- Needed: 20 a year, for the front of an indoor mobile robot.
- It takes knocks from low obstacles between the front wheels and holds two charging contacts out to a dock.
- Datum: the robot's middle plane (y 0), the ground (z 0) and the chassis front wall (depth 0). The wall's flat is 398 wide, from z 100 to 267.
- The contacts, 76 × 22 mm, lie level at z 158 and 116, with their backs 32 mm ahead of the wall. Each has M3 threads at y ±26 and a Ø10 boss, 6 long, behind its middle.
- Their leads and screws are reached through a wall opening 80 wide, z 106 to 172.
- The wheels' inner faces are at y ±219. A camera guard above reaches down to z 196.
- Worst push: 945 N, all four wheels at peak torque.

The bumper has to stand 32 mm off the wall and stay open behind, so that the contacts can be screwed on from inside. A shallow box bent from 2 mm S235 does both, and it can be welded to the steel wall.

The face is 336 mm wide and 96 high. Its ends run back at 45° to y ±198, so an obstacle slides off, and 21 mm stay free beside each wheel. The top and bottom flanges are cut to the same bevel and cover the ends.

The top flange carries a push straight into the wall. If it took all 945 N over its 396 mm rear edge, the stress would be 945 / (396 × 2) = 1.2 MPa. The lower flange hangs below the wall and only stiffens the face. A low obstacle presses below the top flange and bends the lower edge, which spans the 336 mm between the ends. With all 945 N at its middle, the moment is 945 × 336 / 4 = 79,400 N mm. The lower flange, 32 mm deep, and the 24 mm of face under the boss hole form an angle with a section modulus of about 510 mm³, so the stress is 79,400 / 510 = 156 MPa. S235 yields at 235 MPa. Each contact gets two 3.4 mm holes and a 12 mm hole for its boss.

CAD program (FreeCAD, mm):

```python
"""Bumper. The origin is the middle of the face's front, 134 mm above the ground: x runs across, y up, and z back to the chassis wall at z = 32."""

import math

import FreeCAD as App
import Part
from FreeCAD import Vector

BUMPER_Y, BUMPER_Z, BUMPER_TOP, BUMPER_DEPTH, BUMPER_T, BUMPER_BEVEL = 168, 86, 182, 32, 2, 45
BUMPER_TIP = BUMPER_Y + (BUMPER_DEPTH - BUMPER_T) / math.tan(math.radians(BUMPER_BEVEL))
CONTACT_Z = (158, 116)
CONTACT_SCREW_Y = 26
CLEAR = {3: 3.4, 4: 4.5, 5: 5.5, 6: 6.6, 8: 9}


def outline(points):
    """A face through corners (x, y)."""
    corners = [Vector(x, y, 0) for x, y in points]
    return Part.Face(Part.makePolygon(corners + corners[:1]))


def oblong(x0, x1, y0, y1):
    return outline([(x0, y0), (x1, y0), (x1, y1), (x0, y1)])


def fold(at, heading, width, angle, face, t):
    """A flange and its bend; face has x along the bend, y from its end. The inner bend radius is one thickness."""
    hinge, along = Vector(0, 0, 2 * t), Vector(1, 0, 0)
    section = oblong(-width / 2, width / 2, 0, t)
    section.rotate(Vector(0, 0, 0), along, 90)
    bend = section.revolve(hinge, along, angle)
    flange = face.extrude(Vector(0, 0, t))
    flange.rotate(hinge, along, angle)
    place = App.Placement(Vector(*at, 0), App.Rotation(Vector(0, 0, 1), heading - 90))
    return bend.fuse(flange).transformed(place.toMatrix())


def bumper_sheet():
    middle = (BUMPER_Z + BUMPER_TOP) / 2
    t, bevel = BUMPER_T, math.radians(BUMPER_BEVEL)
    holes = [
        Part.makeCylinder(d / 2, t, Vector(x, z - middle, 0))
        for z in CONTACT_Z
        for d, x in ((CLEAR[3], -CONTACT_SCREW_Y), (12, 0), (CLEAR[3], CONTACT_SCREW_Y))
    ]
    x, y, leg = BUMPER_Y - 2 * t * math.tan(bevel / 2), BUMPER_TOP - middle - 2 * t, BUMPER_DEPTH - 2 * t
    cheek = (BUMPER_DEPTH - t * (2 - math.cos(bevel))) / math.sin(bevel)
    half = [(x - 0.5, 0), (BUMPER_Y + 3 * t / math.tan(bevel), t), (BUMPER_TIP, leg - t), (BUMPER_TIP, leg)]
    deck = outline(half + [(-u, v) for u, v in reversed(half)])  # top and bottom reach over the bevelled ends
    end = oblong(-y + 0.5, y - 0.5, 0, cheek)
    walls = []
    for side in (1, -1):
        walls.append(fold((side * x, 0), 90 - 90 * side, 2 * y - 1, BUMPER_BEVEL, end, t))
        walls.append(fold((0, side * y), 90 * side, 2 * x - 1, 90, deck, t))
    front = Part.makeBox(2 * x, 2 * y, t, Vector(-x, -y, 0)).cut(holes)
    return front.multiFuse(walls).removeSplitter()


result = bumper_sheet()
Part.show(result)
```
